- Job: close the outer end of a pedal hub and hold the ball bearing in it. Owners remove it to regrease the spindle.
- Datum: the bearing's outer face, x = 0, positive outwards.
- Bearing: outer ring 13 mm outside, 8.6 mm bore. The cap clamps this ring only.
- Hub: M14 x 0.75 thread from x = 1.2 to its mouth at 6.8 mm.
- Inside, turning relative to the cap: a nut 8 mm across flats, to x = 2.5, and the spindle tip, to x = 3.7. Should the nut loosen, the cap must keep it on the spindle.
- Tool: 6 mm hexagon key, 3 N m. Low-strength thread lock on the thread, which also seals it.
- The platform's side shields the cap up to x = 10.
- Mud, hose water and knocks from rocks.
- 20,000 a year.

The cap is a hollow plug. Its 12.8 mm nose presses on the bearing's outer ring, and a 10.5 mm bore inside clears the nut's corners and the inner ring. That bore ends at a floor 4 mm in, 0.3 mm beyond the spindle tip. A loose nut meets the floor while its thread is still engaged.

The socket has to fit in what remains. It is 3.5 mm deep and 6.08 mm across flats, with 0.2 mm of chip room below for the broach, which leaves a floor of 0.7 mm. The face therefore stands at 8.4 mm, still shielded by the platform, and a cone narrows it to 10.2 mm.

I choose 7075-T6 for strength round the thin socket. The cap is turned from bar, with the thread running out over the slimmer nose, then broached and black anodised. The socket's corners make about 8 mm³ of chips and the room below holds only 6, so the broach first stops at 3 mm, the chips are cleared out, and a second stroke goes to full depth. Otherwise packed chips would press on the thin floor.

The part in CadQuery (millimetres):

```python
"""End cap. X is the hub's axis, positive outwards; the bearing's outer face, the brief's x = 0, is at x = 28 here (NUT_X)."""

import math

import cadquery as cq

OUTBOARD_X = 34.8
WEB_BORE = 10.5
BEARING_X = 23  # the hub's shoulder behind the ball bearing
BEARING_L = 5
NUT_X = BEARING_X + BEARING_L
CAP_X, CAP_CONE_D, CAP_FACE_D = 36.4, 12.8, 10.2
CAP_D = 14
CAP_THREAD_X = 30
CAP_NOSE_D, CAP_ROOM_X = 12.8, 32  # the nose clamps the bearing's outer ring and is hollow for the nut
CAP_KEY, CAP_KEY_DEPTH, CAP_PILOT_D, CAP_CHIP_ROOM, CAP_SINK = 6.08, 3.5, 6.15, 0.2, 0.25  # takes a 6 mm key; ISO 4762 gives 6.02 to 6.14


def turned(profile):
    """A solid of revolution about X from corners (x, radius)."""
    return cq.Workplane("XY").polyline(profile).close().revolve(360, (0, 0, 0), (1, 0, 0))


cap = turned([(NUT_X, WEB_BORE / 2), (CAP_ROOM_X, WEB_BORE / 2), (CAP_ROOM_X, 0), (CAP_X, 0), (CAP_X, CAP_FACE_D / 2), (OUTBOARD_X, CAP_CONE_D / 2),
              (OUTBOARD_X - 0.6, CAP_D / 2), (CAP_THREAD_X + 0.6, CAP_D / 2), (CAP_THREAD_X, CAP_NOSE_D / 2), (NUT_X, CAP_NOSE_D / 2)])

key = cq.Workplane("YZ", origin=(CAP_X, 0, 0)).polygon(6, CAP_KEY / math.cos(math.pi / 6)).extrude(-CAP_KEY_DEPTH)
pilot = cq.Workplane("YZ", origin=(CAP_X, 0, 0)).circle(CAP_PILOT_D / 2).extrude(-(CAP_KEY_DEPTH + CAP_CHIP_ROOM))
sink = turned([(CAP_X - CAP_KEY / 2, 0), (CAP_X, 0), (CAP_X, CAP_KEY / 2 + CAP_SINK), (CAP_X - CAP_KEY / 2, CAP_SINK)])

result = cap.cut(key).cut(pilot).cut(sink)
```
